We need the piece that holds a drive wheel's fixed axle in a shop robot and slides up and down with it, 10 mm each way. Datum: axle centre at mid travel.
- The axle is 15 mm round, with level flats 12 mm apart over its last 30 mm. A clamp plate presses it up from below, with 6.6 mm holes 14 mm before and behind the axle's centre.
- Two upright 12 mm rods pass 45 mm before and behind the axle, centred on the flats' length. They run in flanged bushes for 14 mm bores, flanges 20 x 1 mm.
- A 27 mm spring round each rod presses down at 54.5 mm above datum.
- Rubber stops wait 65.5 above and 16.5 below.
- Flat ties lie against both ends, 70 mm from the axle, with 5.5 mm holes in line with the rods, 10.5 and 38.5 above datum.

The tyre starts 22.5 mm outboard of the rods. Worst load is 520 N up, 45 mm outboard, and 10 N m about the axle. Indoors, 300 a year.

The rods must run parallel and square to the axle, so one milled block of 6061-T6 holds every seat. Both 14 mm bush bores are reamed in the same set-up.

The block is 30 mm wide, the length of the axle's flats, and 140 long to meet both ties. It is 60 high, from 5.5 below the axle to the springs' level. With the bush flanges, that leaves the full 10 mm to each stop.

The axle enters from below into a slot 15.2 wide and 11.5 deep. Its lower flat stands out by 0.5 mm, so the clamp bears on the axle and not on the block. The flats take the 10 N m. Two M6 threads beside the slot hold the clamp.

A saddle 56 wide and 30 deep removes 136 g. Above the slot 18.5 mm remains: 260 N x 45 mm / 1,711 mm³ is 7 MPa in bending. The load stands 45 mm outboard, so each half is also twisted by 260 N x 45 mm, which adds 5 MPa in shear. The 10 N m about the axle is shared by the two halves and adds 5,000 N mm / 1,711 mm³, or 3 MPa, in bending. Together that is 13 MPa, and 6061-T6 yields at 240 or more.

Two M5 threads in each end take the ties. Their drillings stop 4.6 mm short of the bush bores.

The part in build123d (millimetres):

```python
"""Wheel carrier. z = 0 is its underside, 5.5 below the axle's centre; the axle lies along x."""

from build123d import *

PITCH = {3: 0.5, 4: 0.7, 5: 0.8, 6: 1, 8: 1.25}
AXLE_FLATS = 12
ROD_Y = 45
CARRIER_W, CARRIER_L, CARRIER_H = 30, 140, 60
TIE_SCREWS = 28
TIE_THREAD = 11
SADDLE_W, SADDLE_DEPTH = 56, 30
AXLE_PROUD, AXLE_SLOT = 0.5, 15.2  # the axle stands out of its slot, so that the clamp bears on it
CLAMP_Y = 14
CLAMP_THREAD = 16
BUSH_D = 14
MIN_Z = (Align.CENTER, Align.CENTER, Align.MIN)
MAX_Z = (Align.CENTER, Align.CENTER, Align.MAX)
TIE_THREADS = [Location((0, side * CARRIER_L / 2, (CARRIER_H + z) / 2), (-side * 90, 0, 0)) for side in (-1, 1) for z in (-TIE_SCREWS, TIE_SCREWS)]


def blind_thread(d, depth):
    """A tapped hole down from each of the places in use, drilled three pitches deeper."""
    Cylinder(d / 2, depth, align=MAX_Z, mode=Mode.SUBTRACT)
    Cylinder((d - PITCH[d]) / 2, depth + 3 * PITCH[d], align=MAX_Z, mode=Mode.SUBTRACT)


with BuildPart() as carrier:
    Box(CARRIER_W, CARRIER_L, CARRIER_H, align=MIN_Z)
    with Locations((0, 0, CARRIER_H)):
        Box(CARRIER_W, SADDLE_W, SADDLE_DEPTH, align=MAX_Z, mode=Mode.SUBTRACT)
    Box(CARRIER_W, AXLE_SLOT, AXLE_FLATS - AXLE_PROUD, align=MIN_Z, mode=Mode.SUBTRACT)
    with GridLocations(0, 2 * ROD_Y, 1, 2):
        Hole(BUSH_D / 2)  # H7
    chamfer(carrier.edges().filter_by(GeomType.CIRCLE), 0.5)
    with GridLocations(0, 2 * CLAMP_Y, 1, 2):
        Cylinder(3, CLAMP_THREAD, align=MIN_Z, mode=Mode.SUBTRACT)
        Cylinder(2.5, CLAMP_THREAD + 4, align=MIN_Z, mode=Mode.SUBTRACT)
    with Locations(*TIE_THREADS):
        blind_thread(5, TIE_THREAD)

result = carrier.part
```
